Eight leads leave the flat top of a motor and must end at a connector that faces the rear. One of the leads earths the connector's shell; the part between motor and connector must itself be earthed through the motor. Datum: the centre of the lead hole on the motor's top face, y to the rear, z up.

- Motor: hole 26 mm, with a flexible sleeve standing 22.5 mm out of it; O-ring 29 x 1.5 in a groove out to 33 mm; bare metal round it.
- M4 threads: two upright at x ±15.5, y -15.5; two at y 15.5, crossing the face at x ±12.6 and leaning 20° outward as they rise.
- Connector: flange 41.3 mm square, M3 screws on a 31.8 square, barrel 31.75 mm across and 8 long, with a 0.5 mm gasket.
- Top at most 80 mm above the face.
- Coolant spray, rough handling. 3,000 a year.

A hollow right-angle bend suits a pressure die with two slides, one up through the foot and one in through the mouth. They meet in a mitre, and the sleeve shields the leads from the edge left there. The material is A380.

The foot is 42 mm square, faced and left unpainted, so it seats metal to metal for the earth path while the O-ring seals inside its screws. The mouth's axis is 33 mm up, which puts the top at 54 mm.

A straight driver on the rear screws would strike the neck, which is 18 mm to each side. Their seats therefore slope to suit the 20° threads, and the driver passes outside it. Flutes in the column's corners clear the screw heads and leave about 3 mm of wall.

The mouth is bored to 32.4 mm, 8.5 deep, for the connector's barrel.

The upper two M3 holes are blind, with the neck behind them. The lower two are drilled and tapped right through the mouth's flange: like the upper ones they would be 7.05 mm deep to the drill's point, and the flange is 6.4 mm thick there, so the drill would break out by 0.6 mm. The gasket seals inside them, and the space behind is clear for the tap.

CAD program (CadQuery, mm):

```python
"""Power elbow."""

import math
import cadquery as cq

PITCH = {2.5: 0.45, 3: 0.5, 4: 0.7, 6: 1.0, 8: 1.25, 10: 1.0}  # thread pitches: coarse, but for M10, which is fine and not used here
CLEAR = {2.5: 2.9, 3: 3.4, 4: 4.5, 6: 6.6}
DRILL_POINT = 118
DIE_STOCK = 0.6
DRAFT = 1.5
FOOT, FOOT_T, FOOT_R, FOOT_SPAN, ELBOW_DRAFT = 42, 8, 4, 31, 1
FOOT_TILT = 20
FOOT_SINK_D = 9
FOOT_BORE = 27
FOOT_PIN = (12.2, 14.6)
MOUTH_CORNER = 6
COLUMN, COLUMN_H, COLUMN_R, FLUTE_R, FLUTE_OFF = 36, 52, 2, 10.5, 19
MOUTH_H, MOUTH_FROM, MOUTH_TO, MOUTH_EDGE, FOOT_EDGE = 33, 23, 30, 1.5, 0.8
MOUTH_D, MOUTH_BORE, MOUTH_DEPTH = 29, 32.4, 8.5  # cored, and bored for the receptacle's barrel
MS_FLANGE = 41.3
MS_SPAN = 31.8
MS_DEPTH = 5.3


def taper(length, angle=DRAFT):
    return length * math.tan(math.radians(angle))


def turned(*corners):
    """A round piece about z, from half its section through corners (radius, z)."""
    return cq.Workplane("XZ").polyline(corners).close().revolve(360, (0, 0, 0), (0, 1, 0))


def point_of(d):
    return d / 2 / math.tan(math.radians(DRILL_POINT / 2))


def core_of(d):
    return round(d - PITCH[d] + 0.001, 2 if d < 3 else 1)


def drill_depth(d, depth):
    return depth + 2 * PITCH[d]


def tapped(d, depth):
    """A blind tapped hole down from z = 0, with the drill's point."""
    core, deep = core_of(d), drill_depth(d, depth)
    return turned((0, 0), (d / 2, 0), (d / 2, -depth), (core / 2, -depth), (core / 2, -deep), (0, -deep - point_of(core)))


def mouth():
    """The middle of the elbow's rear face, z pointing to the rear."""
    return cq.Workplane(cq.Plane(origin=(0, MOUTH_TO, MOUTH_H), xDir=(1, 0, 0), normal=(0, 1, 0)))


def foot_heads():
    """The seats of the elbow's screws, y to the rear. The rear pair leans out, for a straight driver to pass the neck; it lies on a slope that rises from the foot's edge."""
    at = FOOT_SPAN / 2
    rise = (FOOT - FOOT_SPAN) / 2 * math.sin(math.radians(FOOT_TILT))
    front = [cq.Location(cq.Vector(side * at, -at, FOOT_T)) for side in (-1, 1)]
    rear = [
        cq.Location(cq.Vector(side * at, at, FOOT_T), cq.Vector(0, 1, 0), side * FOOT_TILT) * cq.Location(cq.Vector(0, 0, rise))
        for side in (-1, 1)
    ]
    return front + rear


def elbow_cores():
    """The two slides of the elbow's die, which meet in a mitre: one up through the foot, one in through the mouth."""
    high = COLUMN_H + DIE_STOCK
    above = (
        cq.Workplane(cq.Plane(origin=(0, 0, MOUTH_H), xDir=(1, 0, 0), normal=(0, 1, 1)))
        .rect(4 * FOOT, 4 * FOOT)
        .extrude(4 * FOOT)
    )
    bore = cq.Workplane(obj=cq.Solid.makeCone(FOOT_BORE / 2, FOOT_BORE / 2 - taper(high), high, cq.Vector(0, 0, -DIE_STOCK)))

    upright = bore.cut(above)
    for side in (-1, 1):  # pins that core the roof of the foot
        pin = cq.Solid.makeCone(2.4, 1.9, FOOT_T - 1, cq.Vector(side * FOOT_PIN[0], FOOT_PIN[1], -DIE_STOCK))
        upright = upright.union(cq.Workplane(obj=pin))

    rooms = []
    for y in (MOUTH_TO + DIE_STOCK, -FOOT_BORE / 2):
        half = MOUTH_D / 2 - taper(MOUTH_TO - y)
        room = (  # round below, square above
            cq.Workplane("XZ", origin=(0, y, MOUTH_H))
            .moveTo(-half, 0)
            .threePointArc((0, -half), (half, 0))
            .lineTo(half, half - MOUTH_CORNER)
            .tangentArcPoint((-MOUTH_CORNER, MOUTH_CORNER))
            .lineTo(MOUTH_CORNER - half, half)
            .tangentArcPoint((-MOUTH_CORNER, -MOUTH_CORNER))
            .close()
        )
        rooms.append(room.wires().val())
    nose = bore.union(cq.Workplane().box(FOOT, FOOT, high, centered=(True, False, False)))  # its nose follows the bore
    level = cq.Workplane(obj=cq.Solid.makeLoft(rooms, True)).intersect(nose).intersect(above)
    return upright, level


def elbow_casting():
    half, foot, flange = COLUMN / 2, FOOT / 2, MS_FLANGE / 2
    lean, roof = taper(foot, ELBOW_DRAFT), taper(foot / 2, FOOT_TILT)
    plan = (
        cq.Workplane(origin=(0, 0, -DIE_STOCK))
        .polyline([(0, -foot), (foot, lean - foot), (foot, foot - lean), (0, foot)])
        .close()
        .extrude(foot)
        .edges("|Z and >X")
        .fillet(FOOT_R)
    )

    # half of it; the die parts in the middle
    flutes = cq.Workplane().pushPoints([(FLUTE_OFF, -FLUTE_OFF), (FLUTE_OFF, FLUTE_OFF)]).circle(FLUTE_R).extrude(2 * COLUMN_H)
    neck = (  # the neck, round below
        cq.Workplane("XZ", origin=(0, MOUTH_FROM + 1, 0))
        .moveTo(half, MOUTH_H)
        .lineTo(half, COLUMN_H - taper(half, ELBOW_DRAFT))
        .lineTo(0, COLUMN_H)
        .lineTo(0, MOUTH_H - half)
        .radiusArc((half, MOUTH_H), -half - 0.5)
        .close()
        .extrude(MOUTH_FROM - 4)
    )
    column = (
        cq.Workplane("YZ")
        .polyline([(-half, 1), (half, 1), (half, COLUMN_H), (-half, COLUMN_H)])
        .close()
        .extrude(half, taper=ELBOW_DRAFT)
        .cut(flutes)
        .union(neck)
    )
    column = (
        column.edges()
        .filter(lambda e: e.Center().x > 1 and e.Center().y < -half / 3 and e.BoundingBox().zlen > half)
        .fillet(COLUMN_R)
    )
    column = (
        column.edges()
        .filter(lambda e: e.Center().z > COLUMN_H - 1 and e.Center().x > 1 and e.Center().y < MOUTH_FROM)
        .fillet(COLUMN_R - 0.5)
    )

    # the foot
    plate = plan.intersect(
        cq.Workplane("XZ")
        .polyline([(0, -DIE_STOCK), (foot, -DIE_STOCK), (foot, FOOT_T), (0, FOOT_T + lean)])
        .close()
        .extrude(foot, both=True)
    )
    plate = plate.faces(">Z").edges().filter(lambda e: e.Center().x > 1).fillet(FOOT_EDGE)

    # a roof for the rear screws
    cover = plan.intersect(
        cq.Workplane("XZ", origin=(0, foot, 0))
        .polyline([(0, 0), (foot, 0), (foot, FOOT_T), (foot / 2, FOOT_T + roof), (0, FOOT_T + roof + lean)])
        .close()
        .extrude(foot - FLUTE_OFF + FLUTE_R + 0.5)
    )

    # the flange of the mouth
    square = (
        cq.Workplane("XZ", origin=(0, half, 0))
        .polyline([(0, MOUTH_H - flange), (flange, MOUTH_H - flange + lean), (flange, MOUTH_H + flange - lean), (0, MOUTH_H + flange)])
        .close()
        .extrude(-foot)
        .edges("|Y and >X")
        .fillet(FOOT_R)
        .intersect(
            cq.Workplane()
            .polyline([(0, MOUTH_FROM), (foot, MOUTH_FROM + 2 * lean), (foot, MOUTH_TO + DIE_STOCK), (0, MOUTH_TO + DIE_STOCK)])
            .close()
            .extrude(2 * COLUMN_H)
        )
    )
    square = square.faces("<Y").edges().filter(lambda e: e.Center().x > 1).fillet(MOUTH_EDGE)

    upright, level = elbow_cores()
    return column.union(plate).union(cover).union(square).mirror("YZ", union=True).cut(upright).cut(level)


elbow = (
    elbow_casting()
    .cut(cq.Workplane().rect(2 * FOOT, 2 * FOOT).extrude(-2))
    .cut(mouth().rect(2 * MS_FLANGE, 2 * MS_FLANGE).extrude(2))
    .copyWorkplane(mouth())
    .hole(MOUTH_BORE, MOUTH_DEPTH)
    .pushPoints([(-MS_SPAN / 2, -MS_SPAN / 2), (MS_SPAN / 2, -MS_SPAN / 2)])  # the upper two, blind; y points down here
    .cutEach(lambda loc: tapped(3, MS_DEPTH).val().moved(loc), True)
    .pushPoints([(-MS_SPAN / 2, MS_SPAN / 2), (MS_SPAN / 2, MS_SPAN / 2)])  # the lower two, M3 right through the flange
    .hole(3, MOUTH_TO - MOUTH_FROM)
)

hole = turned(
    (0, 0.5),
    (FOOT_SINK_D / 2 + 0.5, 0.5),
    (CLEAR[4] / 2, (CLEAR[4] - FOOT_SINK_D) / 2),
    (CLEAR[4] / 2, -2 * FOOT_T),
    (0, -2 * FOOT_T),
)
for place in foot_heads():
    elbow = elbow.cut(cq.Workplane(obj=hole.val().moved(place)))

result = elbow
```
